- This part closes the end of an arm joint's sleeve and carries the actuator that swings a camera mast.
- Datum: the sleeve's end face, on its axis; z outward.
- Sleeve: 68 mm outside, 62 mm bore, widened to 63 over its first 7.2 mm, then tapering to the bore by z -8.1. Four 4.5 mm radial holes at z -4, at 80°, 170°, 260° and 350°. A rib inside begins at z -12.
- Actuator: 52 mm in diameter, back face at z 2.5, six M3 threads 6 mm deep on a 42 mm circle from 0°. A cable socket lies 11 mm off its axis and must stay reachable from inside.
- Loads: 11 N·m about the axis; a mast of about 1 kg, centred 250 mm out; knocks from branches and door frames.
- The sleeve's inside must stay dry in water jets.
- Make 100 a year.

The actuator can only be screwed on from behind, so the plate is a web with six countersunk M3 holes, reached before it goes into the sleeve. The web is 3.5 mm thick. The countersinks leave 1.8 mm under the heads, and 7075 suits so thin a seat better than a softer alloy. Each screw carries 11/(6 × 0.021) = 87 N.

It is turned from bar. A 1.5 mm deep recess of 52 mm centres the actuator, and a 34 mm bore leaves its socket free. The recess has no O-ring, so the actuator must be bedded in it with a sealing compound that doesn't set; without that, water jets would get in through the bore.

The skirt enters the sleeve by 11.5 mm, just short of the rib. Its first 7 mm fills the widened mouth; beyond that lies the O-ring groove, past the radial screws. The skirt wall gives the four M4 screws 6 mm of thread; these holes go right through, so thread lock must seal them.

The model, in CadQuery:

```python
"""Mast plate. Closes the elbow sleeve and carries the actuator that keeps the mast upright as the arm moves.
z runs outward; the sleeve's end face, the brief's datum, lies at z = 120."""

import cadquery as cq

SLIP = 0.04  # off a spigot's diameter
GROOVE_DEPTH, GROOVE_WIDTH = 0.78, 1.3  # for a 1 mm O-ring cord: 22% squeeze
RELIEF = 1  # a bore is so much wider at its cross holes, which that cord passes untouched
RELIEF_L = 7
SLEEVE_WALL = 3
ELBOW_SLEEVE_END, MAST_PLATE_T = 120, 4
MAST_SERVO_D = 52
MAST_CASE_PCD = 42
MAST_PILOT = 1.5
CASE = 60 + 8

MAST_FACE = ELBOW_SLEEVE_END + MAST_PLATE_T
MAST_SERVO_BACK = MAST_FACE - MAST_PILOT
MAST_PLATE_FLOOR, MAST_PLATE_SEAL = ELBOW_SLEEVE_END - 1, ELBOW_SLEEVE_END - 10.3

bore, inner, seat = CASE - 2 * SLEEVE_WALL - SLIP, MAST_PLATE_SEAL - 1.2, MAST_SERVO_D + SLIP
spigot_r, case_r, seat_r = bore / 2, CASE / 2, seat / 2
groove_r = (bore + SLIP) / 2 - GROOVE_DEPTH
step_r, step_z = (bore + RELIEF) / 2, ELBOW_SLEEVE_END - RELIEF_L

plate = (
    cq.Workplane("XZ")
    .polyline([
        (17, MAST_PLATE_FLOOR),
        (spigot_r - 5.5, MAST_PLATE_FLOOR),
        (spigot_r - 5.5, inner),
        (spigot_r - 0.3, inner),
        (spigot_r, inner + 0.3),
        # O-ring groove
        (spigot_r, MAST_PLATE_SEAL),
        (groove_r, MAST_PLATE_SEAL),
        (groove_r, MAST_PLATE_SEAL + GROOVE_WIDTH),
        (spigot_r, MAST_PLATE_SEAL + GROOVE_WIDTH),
        # the part of the spigot that fills the widened mouth of the bore
        (spigot_r, step_z),
        (step_r - 0.3, step_z),
        (step_r, step_z + 0.3),
        (step_r, ELBOW_SLEEVE_END),
        (case_r, ELBOW_SLEEVE_END),
        (case_r, MAST_FACE - 1),
        (case_r - 1, MAST_FACE),
        # seat of the servo
        (seat_r + 0.3, MAST_FACE),
        (seat_r, MAST_FACE - 0.3),
        (seat_r, MAST_SERVO_BACK),
        (17, MAST_SERVO_BACK),
    ])
    .close()
    .revolve(360, (0, 0, 0), (0, 1, 0))
)

# M3 case screws, for ISO 10642 heads
floor = cq.Plane(origin=(0, 0, MAST_PLATE_FLOOR), xDir=(1, 0, 0), normal=(0, 0, -1))
plate = (
    plate.copyWorkplane(cq.Workplane(floor))
    .polarArray(MAST_CASE_PCD / 2, 0, 360, 6)
    .cskHole(3.4, 2 * 1.14 * 3, 90)
)

# M4 plate screws, radially through the spigot
screw = cq.Workplane("YZ", origin=(case_r - 10, 0, ELBOW_SLEEVE_END - 4)).circle(4 / 2).extrude(10)
for angle in (80, 170, 260, 350):
    plate = plate.cut(screw.rotate((0, 0, 0), (0, 0, 1), angle))

result = plate
```
